- Job: base of one worm-geared tuner, on the back of a ukulele's head.
- Datum: the post's axis at the head's back face; x toward the nut.
- Post: 4.9 mm pivot, free to turn. Its shoulder and the wheel's hub leave 1.4 mm between them for this part.
- Worm: axis across the head at x = -6.2, 6.5 mm above the face. Its shaft is 3.8 mm, and the outer faces of its two 5.8 mm thrust collars are 11 mm apart. The collars and a button are already on the shaft, so the worm can't be threaded in endwise.
- Wheel: 8.2 mm across, on the post.
- Screws: 2.2 mm, at x = -14 and 8.
- Loads: 60 N along the worm either way; 22 N pushing it away from the wheel; 85 N from the post.
- Next tuner: 38.5 mm along, 29 mm across.
- 200,000 a year, handled and visible.

The collars and the button rule out closed bearing holes, so the worm must enter from the side. Two brackets, bent up from the plate, are open hooks. Their mouths face the wheel, because the teeth push the shaft the other way, into a back 3.5 mm deep.

The bores are 3.9 mm, for 0.1 mm of play. After the worm is laid in, each hook is pinched until its mouth is 3.4 mm, narrower than the shaft. The inner faces stand 11.15 mm apart, so the collars have 0.15 mm of float.

Everything comes from 1.2 mm steel strip in a progressive die, then nickel plating. That thickness leaves 0.2 mm free between the post's shoulder and the hub. Notches beside each bend keep the metal from tearing, and the inner bend radius is 1 mm. The post turns in a 5 mm hole, and the screws get 2.6 mm holes. The plate is about 33 mm long, so the next one clears it.

The part in CadQuery (millimetres):

```python
"""Tuner plate. Each bracket is a hook, whose unbroken back takes the load of the teeth. Its mouth is narrower than the shaft."""

import cadquery as cq

MODULE = 0.4
TEETH = 18
SHIFT = 0.25
WORM_PITCH_D = 5
WORM_LENGTH = 11
SHAFT_D = 3.8
WORM_X = -(WORM_PITCH_D / 2 + MODULE * (TEETH / 2 + SHIFT))
WORM_Z = 6.5
WORM_PLAY = 0.15
STRIP = 1.2
BEND_R = 1
PLATE_SCREW_HOLE = 2.6
PLATE_BORE = 5
PUNCH_R = STRIP / 2
EAR_GAP, EAR_BACK, EAR_LIP = WORM_LENGTH + WORM_PLAY, -5.5, 2  # back and lip from the worm's axis
RUNNING_PLAY, EAR_TOP, EAR_CORNER, EAR_MOUTH = 0.1, 4.5, 5.5, 3.4
EAR_BORE, BEND_Y = SHAFT_D + RUNNING_PLAY, EAR_GAP / 2 - BEND_R
RELIEF, RELIEF_Y = 1.4, 3.9  # notches that reach past the bends
PLATE_TIP = [(-20.5, 0, 4), (-16.5, 5, 3), (-14.5, 8.5, PUNCH_R)]
PLATE_LOBE = [(0.5, 8, 2), (4, 8, 2), (7, 5, 5), (13.5, 2.5, 3.5)]
PLATE_WAIST = 5.5
PLATE_SCREW_XS = (-14, 8)


def both_sides(corners):
    """The corners of one half and their mirror images, anticlockwise."""
    return [(x, -y, r) for x, y, r in corners if y] + corners[::-1]


def outline(corners):
    """A symmetric blank of the strip from the rounded corners of one half."""
    corners = both_sides(corners)
    blank = cq.Workplane("XY").polyline([corner[:2] for corner in corners]).close().extrude(STRIP)
    for x, y, radius in corners:
        if radius:
            blank = blank.edges(cq.selectors.NearestToPointSelector((x, y, STRIP / 2))).fillet(radius)
    return blank


def plate_corners(ear):
    """Half of a tuner plate, with the ear's corners between the two bend reliefs."""
    left, right = WORM_X + EAR_BACK, WORM_X + EAR_LIP
    return [*PLATE_TIP, (left - RELIEF, RELIEF_Y, PUNCH_R), (left, RELIEF_Y, PUNCH_R),
            *[(WORM_X + x, y, r) for x, y, r in ear], (right, RELIEF_Y, PUNCH_R), (right + RELIEF, RELIEF_Y, PUNCH_R),
            (right + RELIEF, PLATE_WAIST, PUNCH_R), *PLATE_LOBE]


def tuner_plate(ear):
    """The plate with two brackets of that outline bent up from it."""
    inside = (
        cq.Workplane("XY", origin=(WORM_X, 0, 2 * WORM_Z))
        .box(2 * EAR_GAP, EAR_GAP, 4 * WORM_Z - 2 * STRIP)
        .edges("|X").fillet(BEND_R)
    )
    brackets = (
        cq.Workplane("XY", origin=(WORM_X, 0, 2 * WORM_Z))
        .box(2 * EAR_GAP, EAR_GAP + 2 * STRIP, 4 * WORM_Z)
        .edges("|X").fillet(BEND_R + STRIP)
        .cut(inside)
        .intersect(ear.translate((WORM_X, 0, WORM_Z)))
    )
    return (
        outline(plate_corners([(EAR_BACK, BEND_Y, 0), (EAR_LIP, BEND_Y, 0)]))  # its coined rim is cut square
        .union(brackets)
        .faces("<Z").workplane(origin=(0, 0, 0))
        .pushPoints([(0, 0)]).hole(PLATE_BORE)
        .pushPoints([(x, 0) for x in PLATE_SCREW_XS]).hole(PLATE_SCREW_HOLE)
    )


mouth = cq.Workplane("XY").box(EAR_BORE, 2 * EAR_GAP, EAR_MOUTH, centered=(False, True, True))
hook = (
    cq.Workplane("XY", origin=(EAR_BACK, 0, -WORM_Z - 1))
    .box(EAR_LIP - EAR_BACK, 2 * EAR_GAP, EAR_TOP + WORM_Z + 1, centered=(False, True, False))
    .edges("<X and >Z").fillet(EAR_CORNER)
    .faces("<Y").workplane(origin=(0, 0, 0))
    .pushPoints([(0, 0)]).hole(EAR_BORE)
    .cut(mouth)
    .edges("|Y and >X").fillet(PUNCH_R)
)

result = tuner_plate(hook)
```
